- Joins the body of a large vacuum pump to the valve it hangs under, and seals the joint.
- Valve side, 20 inch ASA: outside 698.5 mm, bore 539.75, thickness 28.4, 20 holes of 31.75 on a 635 circle. The first hole is 9° from the foreline's direction. The valve's face is plain.
- Seal: fluoroelastomer O-ring, 544 mm inside, 8.4 mm cord.
- Body side: a rolled steel shell, 550 mm outside with a 5 mm wall, standing on the flange's back.
- Load: the 250 kg pump hanging, and one bar from outside.
- Bare and clean on the vacuum side.
- 60 a year.

The standard settles the outline, so what I choose is the seal groove and the seat for the shell. Mild steel welds readily to the shell, and a forged ring wastes less than plate with a 540 mm hole cut out.

The groove is 6.35 mm deep, which squeezes the 8.4 mm cord by 24%. It is 12.2 mm wide, so the cord fills 72% of it and has room to spread. Its inner wall, at 549.3 mm, stretches the ring 1% and holds it in place.

On the back I turn a register 551 mm across and 8 mm deep. It centres the 550 mm shell with 1 mm of play for rolled plate, and leaves 14 mm of steel between register and groove.

Welding will dish the ring. It therefore goes on with stock left, and is faced, grooved and drilled afterwards.

CAD program (CadQuery, mm):

```python
"""Inlet flange, drawn upside down: the valve's side is on z = 0, the shell's side is up, and the foreline points to +X."""

import cadquery as cq

INLET = dict(od=698.5, bore=539.75, t=28.4, circle=635, n=20, hole=31.75, groove=549.3, wide=12.2, deep=6.35, seat=551, sunk=8)  # ASA 20 inch


def flange(od, bore, t, circle, n, hole, groove, wide, deep, seat, sunk):
    ring = cq.Workplane("XY").circle(groove / 2 + wide).circle(groove / 2).extrude(deep)
    return (
        cq.Workplane("XY")
        .circle(od / 2)
        .extrude(t)
        .edges("%CIRCLE")
        .chamfer(1)
        .faces(">Z")
        .workplane()
        .cboreHole(bore, seat, sunk)
        .cut(ring)
        .faces(">Z")
        .workplane()
        .polarArray(circle / 2, 180 / n, 360, n)
        .hole(hole)
    )


result = flange(**INLET)
```
